Each arm of a six-rotor aircraft plugs into its body by hand. This is the body's half of the joint. Datum x = 0 is the face where the halves meet; the body lies toward -x.

- It sits in a moulded nylon stub: bore about 34.8 mm and uneven, outside 38 mm, end at x = -12. Four M2 screws pass the stub at x = -24.
- The arm's spigot is 28.92 mm to x = -12.35, then 27.85 mm to -17, with an O-ring of 1.5 mm cord (28.5 mm outside when free) round x = -14.7.
- A 2.5 mm key pin on top at x = -10 reaches radius 15.7. Arms arrive up to 5 degrees twisted.
- A collar with M36 x 1.5 thread reaches x = -6; its 37.1 mm skirt covers a ring, 33.5 mm inside with 2 mm cord.
- A 19 x 8 mm connector snaps into a 1.5 mm wall at x = -30, floating 0.3 mm.
- Load: 41 N upward at x = 228. Rain. 2,400 a year.

Thread, close bore and thin walls point to turned 6061-T6, anodised. The bore is 29 mm, then ramps down to 28 mm just before the O-ring's place. The ring therefore passes the keyway untouched and is squeezed only at the end.

The keyway is 2.58 mm wide, and a 5.4 mm countersink at its mouth gathers a twisted arm. Behind the 7.5 mm of thread, a 33.5 mm groove holds the collar's ring, which the skirt squeezes by a tenth.

A 39 mm flange stops against the stub's end. The shank is 34.2 mm, leaving 0.3 mm for epoxy in the uneven bore. It bonds on two lands, with a 30.5 mm waist between; the rear land gives the M2 threads 3.1 mm of metal. At the waist the wall is 1.25 mm. Alone, it would see 41 x 249 = 10.2 N m on 807 mm³, about 13 MPa.

The end wall has a 19.6 x 8.6 mm window for the floating connector.

The model, in build123d:

```python
"""Arm socket."""

from build123d import *

WALL = 1.6
BOND = 0.15  # epoxy gap
SOCKET_BOND = 0.3  # epoxy gap in a stub, whose bore no tool forms
NECK_D = 38
STUB_END = 260
STUB_SCREW_X = 248
JOINT_X = 272
THREAD_D = 36
THREAD_L, RELIEF_D, RELIEF_L = 7.5, 33.5, 3
LEAD_IN = 0.5
SOCKET_FLANGE_D = 39
WEB_T = 1.5  # carries a connector
SOCKET_L = 31.5
SOCKET_SHANK_D = NECK_D - 2 * (WALL + SOCKET_BOND)
SOCKET_SEAT = STUB_END + BOND - JOINT_X
SOCKET_WAIST_D, SOCKET_WAIST, SOCKET_TAIL_X = 30.5, (-21, -15), -27  # it is bonded on two lands
SPIGOT_D = 29
TIP_D = 28
TIP_X = -12.5
TIP_RAMP = 1
KEYWAY_W, KEYWAY_L, KEYWAY_TOP = 2.58, 12, 15.9
KEYWAY_FLARE_D, KEYWAY_FLARE_Z = 5.4, 14  # a countersink at its mouth gathers an arm that is 5 degrees off
SLEEVE_SCREWS, SLEEVE_THREAD = 4, 2
CONN_W = 19
CONN_H = 8
CONN_FLOAT = 0.3  # all round in its window, so that the contacts find each other
CONN_WINDOW = (CONN_W + 2 * CONN_FLOAT, CONN_H + 2 * CONN_FLOAT)
ON_BASE = (Align.CENTER, Align.CENTER, Align.MIN)


def screw_seats(x, diameter):
    """Four places round an arm's axis (top, side, bottom, side), with z outward."""
    return [Pos(x, 0, 0) * Rot(k * 360 / SLEEVE_SCREWS, 0, 0) * Pos(0, 0, diameter / 2) for k in range(SLEEVE_SCREWS)]


web = WEB_T - SOCKET_L
relief = -THREAD_L - RELIEF_L
with BuildPart() as socket:
    with BuildSketch() as section:
        Polygon((-SOCKET_L, 0), (web, 0), (web, TIP_D / 2), (TIP_X - TIP_RAMP, TIP_D / 2), (TIP_X, SPIGOT_D / 2),
                (0, SPIGOT_D / 2), (0, THREAD_D / 2), (-THREAD_L, THREAD_D / 2), (-THREAD_L, RELIEF_D / 2), (relief, RELIEF_D / 2),
                (relief, SOCKET_FLANGE_D / 2), (SOCKET_SEAT, SOCKET_FLANGE_D / 2), (SOCKET_SEAT, SOCKET_SHANK_D / 2),
                (SOCKET_TAIL_X, SOCKET_SHANK_D / 2), (SOCKET_TAIL_X, SOCKET_WAIST_D / 2), (-SOCKET_L, SOCKET_WAIST_D / 2), align=None)
        for corner, size in (((0, SPIGOT_D / 2), LEAD_IN), ((0, THREAD_D / 2), 2 * LEAD_IN), ((SOCKET_TAIL_X, SOCKET_SHANK_D / 2), LEAD_IN)):
            chamfer(section.vertices().sort_by_distance(corner)[0], size)
        with Locations((SOCKET_WAIST[0], SOCKET_WAIST_D / 2)):
            Rectangle(SOCKET_WAIST[1] - SOCKET_WAIST[0], SOCKET_SHANK_D, align=Align.MIN, mode=Mode.SUBTRACT)
    revolve(axis=Axis.X)
    with BuildSketch(Plane.YZ.offset(-SOCKET_L)):
        SlotOverall(*CONN_WINDOW)
    extrude(amount=WEB_T, mode=Mode.SUBTRACT)
    Box(KEYWAY_L, KEYWAY_W, KEYWAY_TOP, align=(Align.MAX, Align.CENTER, Align.MIN), mode=Mode.SUBTRACT)
    with Locations(Pos(0, 0, KEYWAY_FLARE_Z) * Rot(0, -90, 0)):
        Cone(KEYWAY_FLARE_D / 2, 0, KEYWAY_FLARE_D / 2, align=ON_BASE, mode=Mode.SUBTRACT)
    with Locations(*screw_seats(STUB_SCREW_X - JOINT_X, SOCKET_SHANK_D)):
        Hole(SLEEVE_THREAD / 2, SOCKET_SHANK_D / 4)

result = socket.part
```
